- Hollow shaft in a robot joint, which joins the motor's rotor to the reducer's input hub.
- Datum: z = 0 on the hub's end face, z toward the brake.
- Hub: Ø64 pilot, Ø46 bore, six M4 threads 7.4 deep on Ø55.
- Steel rotor: Ø72 bore, z = 0 to 46, to be bonded on.
- Ball bearing 40 × 52 × 7 at z = 54 to 61, slid on from the far end.
- Brake hub: Ø40 bore with a flat 19 mm from the axis, z = 66 to 78.
- Encoder ring: Ø39 bore, z = 90.5 to 98.5, held by a set screw.
- A Ø30 tube passes through the middle at another speed.
- Torque up to 9 N m, brake 8 N m, 3,200 rpm, up to 80 °C.
- 400 a year.

Torque is small here; true running and a sound bond matter. Aluminium would grow about 0.05 mm more than the steel rotor on Ø72 over 60 K, and strain a glue gap of 0.08. So I turn the shaft from 42CrMo4.

A rim 4 mm deep slips over the hub's Ø64 pilot and centres the shaft. It also forms the 2.5 mm shoulder on which the rotor seats. The rotor's seat is Ø71.92.

Six M4 × 30 screws lie in deep counterbores in the thick body. They go in from the bearing end, outside the journal, and enter the hub by 6.4 mm.

The bearing's journal is ground to Ø40.01. Beyond it the shaft is 0.06 smaller, so the bearing slides on freely until its seat. One milled flat from z = 65 to the end drives the brake hub and gives the encoder ring's screw a place to bear.

The bore is Ø32, 1 mm clear of the tube all round, and opens to Ø43.5 at the hub.

CAD program (CadQuery, mm):

```python
"""Large rotor shaft. The program's z starts 75 mm below the brief's datum: the hub's end face lies at z = 75 here."""

import cadquery as cq

CLEAR = {2.5: 2.9, 3: 3.4, 4: 4.5, 5: 5.5, 6: 6.6, 8: 9, 10: 11, 12: 13.5}
COUNTERBORE = {2.5: 5, 3: 6, 4: 7.5, 5: 9.5, 6: 11}
BOND = 0.08
JOURNAL_FIT, SLIP = 0.01, 0.02  # on a bearing's journal, within k5; the play of a sliding seat, within H7
LEAD_IN = 0.5
INPUT_N = 6
BRAKE_FLANGE = 3
WEB_T = 11
RING_H = 8


class Large:
    """The sizes of one joint, with the heights that follow from them."""
    top, seat, body_h = 226, 24, 43
    input_d, input_h, input_pcd, input_screw, hollow = 64, 8, 55, (4, 30), 46
    stack, winding, rotor_bore = 42, 6.5, 72
    bearing, shaft_bore, post = (40, 52, 7), 32, 32

    input_z = seat + body_h + input_h
    stack_z = input_z + 2
    web_z = stack_z + stack + winding + 3.5
    brake_z = web_z + WEB_T
    carrier_z = brake_z + BRAKE_FLANGE + post
    ring_z = carrier_z - 1.5 - RING_H
    ring_bore = bearing[0] - 1


def broken(points):
    """An outline whose corners with a third number are chamfered by so much."""
    out = []
    for k, p in enumerate(points):
        here = cq.Vector(p[:2])
        ends = (points[k - 1], points[(k + 1) % len(points)]) if len(p) > 2 else ()
        out += [(here + (cq.Vector(q[:2]) - here).normalized() * p[2]).toTuple()[:2] for q in ends] or [p]
    return out


def rotor_shaft_profile(j):
    journal, seat, low, end = (j.bearing[0] + JOURNAL_FIT) / 2, (j.rotor_bore - BOND) / 2, j.input_z - 4, j.ring_z + RING_H
    bore, ring = min(j.hollow, j.input_pcd - COUNTERBORE[j.input_screw[0]] - 4) / 2, (j.ring_bore - SLIP) / 2
    return [(j.input_d / 2, low, LEAD_IN), (seat + 2.5, low, 0.3), (seat + 2.5, j.input_z), (seat, j.input_z), (seat, j.web_z - 3, LEAD_IN), (journal + 1.5, j.web_z - 3), (journal + 1.5, j.web_z),
            (journal, j.web_z), (journal, j.web_z + j.bearing[2] + 1), (journal - 0.03, j.web_z + j.bearing[2] + 1.5), (journal - 0.03, j.ring_z), (ring, j.ring_z), (ring, end, LEAD_IN),
            (j.shaft_bore / 2, end), (j.shaft_bore / 2, j.input_z + 20), (bore, j.input_z + 20), (bore, j.input_z), (j.input_d / 2, j.input_z)]


def input_seat(j):
    """Height at which the rotor shaft's screws bear."""
    return j.input_z + j.input_screw[1] - (j.input_h - 1.6)


def shaft_flat(j):
    return j.bearing[0] / 2 - 1


j = Large

m = j.input_screw[0]
shaft = cq.Workplane("XZ").polyline(broken(rotor_shaft_profile(j))).close().revolve(360, (0, 0, 0), (0, 1, 0))

screws = (
    cq.Workplane("XY", origin=(0, 0, j.input_z))
    .polarArray(j.input_pcd / 2, 30, 360, INPUT_N)
    .circle(CLEAR[m] / 2)
    .extrude(input_seat(j) - j.input_z)
)
heads = (
    cq.Workplane("XY", origin=(0, 0, input_seat(j)))
    .polarArray(j.input_pcd / 2, 30, 360, INPUT_N)
    .circle(COUNTERBORE[m] / 2)
    .extrude(j.web_z - input_seat(j))
)
flat = (
    cq.Workplane("XY", origin=(shaft_flat(j), 0, j.brake_z))
    .box(5, j.bearing[0], j.top, centered=(False, True, False))  # drives the brake's hub and the encoder ring
)

result = shaft.cut(screws).cut(heads).cut(flat)
```
